A hand-turned setting ring sits outside the housing of a deburring spindle, and the spring plate that it loads sits inside. Three of these parts carry the force through the wall between them. Measure from the wall's inner face, positive toward the outside.

The wall is 4 mm thick, with a 5 mm hole for each. The setting ring's flat aluminium face travels from +4.5 to +14.5 and rubs across the part's end as it turns. The spring plate inside, of aluminium 6061-T6, must follow over the full 10 mm and never touch the wall. It offers a 3 mm reamed hole, 4.3 mm deep, with a countersink 3.6 mm across at the mouth; springs stand on the far side, so nothing may come through. The part has to stay in the plate during assembly.

Load: up to 63 N each, along the axis. Some oil mist and damp. Needed: 1,500 a year.

With the ring at its far stop, its face is 14.5 mm from the wall's inner face. A body 14.7 mm long keeps the plate 0.2 mm off the wall there, and further off everywhere else.

The body is 4.8 mm, so it has 0.1 mm a side in the wall and slides freely even if the three holes are slightly out of place. The tenon is 3.014 to 3.020 mm (s6), drawn at 3.017 mm, and grips an H7 hole by 0.004 to 0.020 mm. A tenon of 3.03 mm would be too heavy a press for the reamed hole: 0.03 mm is 1% of the diameter, and the plate's aluminium yields at about 0.4%. The tightest s6 fit is 0.7%, so the skin of the hole still yields a little there, but the metal round it stays elastic and holds the pin. At 4 mm it ends short of the far side, and its chamfer starts it straight. The push goes through the shoulder, not the press fit: between the 3.6 mm countersink and the 4.8 mm body there are 7.9 mm², so 63 N gives 8 MPa.

A 0.5 mm chamfer on the outer end keeps a sharp edge from scoring the ring. Stainless 303 doesn't rust in the hole and cuts cleanly, so the pin is turned complete from bar.

CAD program (build123d, mm):

```python
"""Push pin. Its z = 0 is the shoulder that stands on the spring plate; +z points to the setting ring.

Names in _Z are stations along the spindle; WALL_Z is the wall's inner face.
"""

from collections import namedtuple
from math import radians, sin, tan
from build123d import *

BODY_D = 70
NECK_Z = 154
WALL_Z = 180
RING_Z = 161.5
RING_WALL_Z = 192
RING_TRAVEL = 10
RING_DOWN = RING_Z - NECK_Z
RING_UP = RING_TRAVEL - RING_DOWN
SPRING_PLATE_TOP_Z = WALL_Z - RING_UP - 0.2
PUSH_PIN_D = 5
PUSH_PLAY = 0.2
PUSH_TENON_D = 3
PUSH_TENON_L = 4
PUSH_PRESS = 0.017  # middle of s6: the tenon is made 3.014 to 3.020
P = namedtuple("P", "d z c r", defaults=(0, 0))  # corner: diameter, station, chamfer, radius
Turned = namedtuple("Turned", "zero outside inside grooves threads", defaults=((), ()))


def broken(before, corner, after):
    """The points (radius, station) of a corner: itself, the ends of its chamfer, or the ends and middle of its radius."""
    a, p, b = (Vector(q.d / 2, q.z) for q in (before, corner, after))
    if not (corner.c or corner.r):
        return [(p.X, p.Y)]
    u, v = (a - p).normalized(), (b - p).normalized()
    half = radians(u.get_angle(v)) / 2
    back = corner.c or corner.r / tan(half)
    middle = [p + (u + v).normalized() * corner.r * (1 / sin(half) - 1)] if corner.r else []
    return [(q.X, q.Y) for q in (p + u * back, *middle, p + v * back)]


def half_section(piece):
    """The sketch that a turned piece is revolved from, with its chamfers, radii and grooves."""
    rows = [*piece.outside, *piece.inside[::-1]]
    corners = [[(r, z - piece.zero) for r, z in broken(rows[k - 1], row, rows[(k + 1) % len(rows)])] for k, row in enumerate(rows)]
    with BuildSketch(Plane.XZ) as sketch:
        with BuildLine():
            for last, corner in zip(corners[-1:] + corners, corners):
                Line(last[-1], corner[0])
                if len(corner) > 1:
                    (Line if len(corner) == 2 else ThreePointArc)(*corner)
        make_face()
        for g in piece.grooves:
            with Locations((g.d / 2, g.z - piece.zero)):
                Rectangle(BODY_D, g.w, align=(Align.MAX if g.inside else Align.MIN, Align.MIN), mode=Mode.SUBTRACT)
    return sketch.sketch


PUSH_PIN_L = RING_WALL_Z - SPRING_PLATE_TOP_Z
PUSH_PIN = Turned(
    0,
    [P(PUSH_TENON_D + PUSH_PRESS, -PUSH_TENON_L, 0.3), P(PUSH_TENON_D + PUSH_PRESS, 0), P(PUSH_PIN_D - PUSH_PLAY, 0), P(PUSH_PIN_D - PUSH_PLAY, PUSH_PIN_L, 0.5)],
    [P(0, -PUSH_TENON_L), P(0, PUSH_PIN_L)])

with BuildPart() as pin:
    revolve(half_section(PUSH_PIN), Axis.Z)

result = pin.part
```
